One of these lies on each end of a servo motor's stator, between steel and copper. Two per motor, 12,000 a year, and both ends should use the same part.

Datum: the stack's end face and the shaft axis. The stack has a 33 mm bore and twelve teeth 4.5 mm wide, with slots from radius 17.5 to 27.7 and mouths 2.4 mm wide. One slot lies on +x, from which the angles are counted. Two 1.5 mm holes lie at radius 27.6, ±105 degrees. Four steel pips, 1.5 mm across and 0.25 mm high, stand on one end at radius 27.3, at 45 degrees and its quarter turns.

Coils are wound over the part from radius 18.4 to 27.5 and pile up 3.9 mm. They must stay out of the bore and keep 3 mm from earthed metal, through air and along surfaces. The housing round them has a 61 mm bore, and a 3 mm pin reaching in to x = 28.5 at y = 8 must pass during assembly. On the other end a 1.6 mm ring-shaped circuit board rests on the part and may fit only one way round. The winding reaches 116 C.

The part needs thin walls, good insulation and stiffness at 116 C, so I mould it in PPS-GF40, parted on the face that lies on the steel.

A 3 mm plate follows the teeth and gives the required distance by its thickness. Its slots are 0.1 mm larger than those in the steel along the teeth and at the outer end. With 3.9 mm of copper on it, the winding ends 6.9 mm up, so an outer wall 7.6 mm high screens it from the housing. The way over the wall is at least 0.9 mm up to its edge, 1.0 across and 1.4 to the housing, 3.3 in all. That wall has twelve flats, 58 mm across, because a round one wide enough for the slots would foul the pin. Low cheeks at the inner end of each tooth keep the wire out of the bore.

Two 1.4 mm pegs locate the part, and shallow pits clear the steel pips. The pits leave 2.6 mm of solid plastic under the coils, which is ample at 230 V. Three unevenly spaced lugs on the wall let the board on one way only. On the other end they stay unused, which costs less than a second mould.

The part in CadQuery (millimetres):

```python
"""End insulator."""

from math import cos, radians, sin, tan
import cadquery as cq

EDGE_BREAK = 0.3
TEETH = 12
STATOR_BORE = 33
STATOR_LOCK_R = 27.3
PEG_AT = (27.6, 105)
PEG_D = 1.4
PEG_L = 1.5
LOCK_RELIEF = (1.9, 0.4)
TOOTH_W, TIP_BACK, YOKE_FACE, SLOT_MOUTH, SLOT_R = 4.5, 17.5, 27.7, 2.4, 0.5
HALF_PITCH = 180 / TEETH
CREEPAGE = 3  # from the winding and bare live copper to earthed metal: IEC 60664-1, 230 V, category III
LINER_T = 0.25
WEDGE_T = 0.55
WEDGE_PLAY = 0.1
INSULATOR_FLATS, INSULATOR_BORE, INSULATOR_T, INSULATOR_H, INSULATOR_PLAY, MOULD_DRAFT = 58, 33.1, CREEPAGE, 7.6, 0.1, 1
CHEEK_T, CHEEK_W, CHEEK_H, LUG_W, LUG_OFFSET, LUG_TEETH = 1.5, 4.2, 2, 2.4, 5.7, (75, 225, 315)
BOARD_T = 1.6


def polar(r, angle):
    return r * cos(radians(angle)), r * sin(radians(angle))


def turned(point, angle):
    (x, y), c, s = point, cos(radians(angle)), sin(radians(angle))
    return x * c - y * s, x * s + y * c


def over_corners(flats):
    return flats / cos(radians(HALF_PITCH))


STATOR_LOCKS = [polar(STATOR_LOCK_R, 45 + 90 * k) for k in range(4)]
PEGS = [polar(PEG_AT[0], side * PEG_AT[1]) for side in (-1, 1)]
LINER_BACK = TIP_BACK + WEDGE_PLAY + WEDGE_T
COIL_FROM = LINER_BACK + LINER_T
INSULATOR_WALL = INSULATOR_FLATS / 2 - YOKE_FACE - INSULATOR_PLAY


def beside_slot(along, gap):
    """The point at this height along a tooth that leaves gap to its mirror image across the slot."""
    return (along - gap / 2 * sin(radians(HALF_PITCH))) / cos(radians(HALF_PITCH)), -gap / 2


def both_sides(side, *middle):
    return [*side, *middle, *[(x, -y) for x, y in side[::-1]]]


def slot_wall(back, mouth, play=0):
    """The corners round one slot, from behind one tooth tip to behind the next."""
    flank = [turned((along, TOOTH_W / 2 - play), -HALF_PITCH) for along in (back, YOKE_FACE + play)]
    return both_sides([beside_slot(back, mouth), *flank], beside_slot(YOKE_FACE + play, 0))


def slot_cutter(height, play=0):
    wall, inside = slot_wall(TIP_BACK, SLOT_MOUTH, play), STATOR_BORE / 2 - 1
    return (
        cq.Workplane("XY")
        .polyline([*wall, (inside, SLOT_MOUTH / 2), (inside, -SLOT_MOUTH / 2)])
        .close()
        .extrude(height)
        .edges("|Z")
        .filter(lambda e: abs(abs(e.Center().y) - SLOT_MOUTH / 2) > 0.01)  # the mouth stays sharp
        .fillet(SLOT_R)
    )


def stator_end(bore, height):
    """Twelve flats, which pass the stator pin."""
    return (
        cq.Workplane("XY")
        .polygon(TEETH, over_corners(INSULATOR_FLATS))
        .circle(bore / 2)
        .extrude(height)
    )


def lug(angle, way):
    """Uneven lugs clock the connection board; way is -1 on the insulator, which is turned over."""
    return (
        cq.Workplane("XY", origin=(0, 0, INSULATOR_H))
        .center((INSULATOR_FLATS - INSULATOR_WALL) / 2, way * LUG_OFFSET)
        .rect(INSULATOR_WALL - 2 * INSULATOR_PLAY, LUG_W)
        .extrude(BOARD_T, taper=MOULD_DRAFT)
        .rotate((0, 0, 0), (0, 0, 1), way * angle)
    )


insulator = stator_end(INSULATOR_BORE, INSULATOR_T)
slot = slot_cutter(INSULATOR_T, INSULATOR_PLAY)
for k in range(TEETH):
    insulator = insulator.cut(slot.rotate((0, 0, 0), (0, 0, 1), k * 360 / TEETH))

# a wall between the end turns and the housing
top = cq.Workplane("XY", origin=(0, 0, INSULATOR_T))
wall_h = INSULATOR_H - INSULATOR_T
inside_flats = 2 * (YOKE_FACE + INSULATOR_PLAY)
wall_outside = top.polygon(TEETH, over_corners(INSULATOR_FLATS)).extrude(wall_h, taper=MOULD_DRAFT)
wall_inside = (
    top.polygon(TEETH, over_corners(inside_flats))
    .workplane(offset=wall_h)
    .polygon(TEETH, over_corners(inside_flats + 2 * wall_h * tan(radians(MOULD_DRAFT))))
    .loft(ruled=True)
)
insulator = insulator.union(wall_outside.cut(wall_inside))

# cheeks keep the end turns out of the bore
cheeks = (
    top.polarArray(COIL_FROM - CHEEK_T / 2, HALF_PITCH, 360, TEETH)
    .rect(CHEEK_T, CHEEK_W)
    .extrude(CHEEK_H, taper=MOULD_DRAFT)
)
insulator = insulator.union(cheeks)

for a in LUG_TEETH:
    insulator = insulator.union(lug(a, -1))

pegs = cq.Workplane("XY").pushPoints(PEGS).circle(PEG_D / 2).extrude(-PEG_L)
insulator = insulator.union(pegs).edges("<Z").chamfer(EDGE_BREAK)

lock_reliefs = cq.Workplane("XY").pushPoints(STATOR_LOCKS).circle(LOCK_RELIEF[0] / 2).extrude(LOCK_RELIEF[1])
result = insulator.cut(lock_reliefs)
```
